We need the hinge pin for a rocking wheel arm under an indoor robot. The arm swings only a few degrees, but does so all day. It sits in a fork 46 mm wide overall, with a 22.2 mm gap and reamed 10 mm bores through both cheeks. The arm turns on plastic bushes of 10.03 mm bore.

When a visitor leans on the robot, nearly its whole weight can come onto one arm: take 500 N across the pin, plus 6 N m that tries to tilt the arm sideways. The pin must stay put without attention and come out with hand tools when a wheel is changed. Floors are dry, with some mopping. Quantity: 200 a year.

The pin has to slide in by hand, carry the arm and stay in place. I turn it from free-cutting steel bar and zinc plate it against damp from mopping.

The shank is 9.96 mm, a close sliding fit in the 10 mm bores. Taking the cheeks' centres 34 mm apart, 500 N bends it with 500 × 34 / 4 = 4.3 N m, and the tilt adds about 3 N m. Over a section modulus of 97 mm³ that is 75 MPa, which is light duty for this steel.

A head 14 mm across and 3 mm thick stops it at one cheek. Beyond the other, a groove 8 mm in diameter and 1.1 mm wide takes a standard E-clip, which pushes on and off from the side. The groove starts 0.2 mm outside the fork, so the clip goes on without force. The shank ends 4 mm past the fork, with a 0.5 mm chamfer to find the bushes.

CAD program (build123d, mm):

```python
"""Pivot pin."""

from build123d import *

ON = (Align.CENTER, Align.CENTER, Align.MIN)
LEAD_IN = 0.5
PIVOT_D = 10
FORK_SIZE = (46, 24, 35)


def lift(z):
    return Pos(0, 0, z)


def rod(d, low, high, mode=Mode.ADD):
    with Locations(lift(low)):
        Cylinder(d / 2, high - low, align=ON, mode=mode)


def half_section(outside, inside=()):
    """The sketch of a turned piece, from (diameter, z) corners that run upward."""
    back = list(inside)[::-1] or [(0, outside[-1][1]), (0, outside[0][1])]
    with BuildSketch(Plane.XZ) as sketch:
        Polygon(*[(d / 2, z) for d, z in [*outside, *back]], align=None)
    return sketch.sketch


def chamfered(d, low, high):
    return ((d - 2 * LEAD_IN, low), (d, low + LEAD_IN), (d, high - LEAD_IN), (d - 2 * LEAD_IN, high))


def make_ring(d, bore, high):
    with BuildPart() as ring:
        rod(d, 0, high)
        rod(bore, 0, high, Mode.SUBTRACT)
    return ring.part


PIN_FIT = PIVOT_D - 0.04
PIVOT_PIN = (*chamfered(PIN_FIT, -FORK_SIZE[0] - 4, 0)[:2], (PIN_FIT, 0), (14, 0), (14, 3))
PIVOT_GROOVE = (8, -FORK_SIZE[0] - 1.3, 1.1)  # DIN 6799 8: diameter, lower flank, width


def groove(d, low, wide):
    add(lift(low) * make_ring(2 * d, d, wide), mode=Mode.SUBTRACT)


with BuildPart() as pin:
    revolve(half_section(PIVOT_PIN), Axis.Z)
    groove(*PIVOT_GROOVE)

result = pin.part
```
